A brush roller in a cleaning robot turns on a plug at its free end. The plug stays in the inner ring of a sealed bearing, 12 mm bore and 8 mm wide. The roller has a plastic core with a 16 mm bore, 19 mm deep, whose mouth stands 2 mm from the bearing's inner face. It must slide off the plug by hand when it is changed, and needs 1 mm of end float. The load is up to 30 N across the axis at 800 rpm. Water, detergent and hair get in. Each robot has two such rollers, which makes 8,000 plugs a year.

Two fits decide this part: tight in the bearing, loose in the roller. The seat is 12.01 mm across, a light press in the ring, so the plug stays behind when the roller is drawn off. It runs 9 mm, just past the 8 mm bearing, and ends in a chamfer for pressing in.

The nose is 15.94 mm, which slides in the 16 mm bore. At 20 mm long it reaches 18 mm into the roller and leaves the 1 mm of float at the bottom. A 1 mm chamfer helps a caretaker find the hole. The step between the two diameters bears on the inner ring.

Strength hardly matters: 30 N at 13 mm bends the 12 mm seat with about 2 MPa. So I choose 303 stainless, which resists the wet and cuts freely, and turn the plug from bar in one setting, which keeps both diameters in line.

CAD program (CadQuery, mm):

```python
"""Idler plug."""

import cadquery as cq

BEARING = (12, 28, 8)
PLUG_D = 16
PLUG_L = 20


def turned(profile):
    """A profile of (radius, z) turned about z."""
    return cq.Workplane("XZ").polyline(profile).close().revolve(360, (0, 0), (0, 1))


def plug_profile():
    """z = 0 is the bearing's inner face; the nose goes into the roller."""
    nose, seat = (PLUG_D - 0.06) / 2, (BEARING[0] + 0.01) / 2  # the seat is m5
    end = [(seat, 8.5), (seat - 0.5, 9), (0, 9)]
    return [(0, -PLUG_L), (nose - 1, -PLUG_L), (nose, 1 - PLUG_L), (nose, 0), (seat, 0), *end]


result = turned(plug_profile())
```
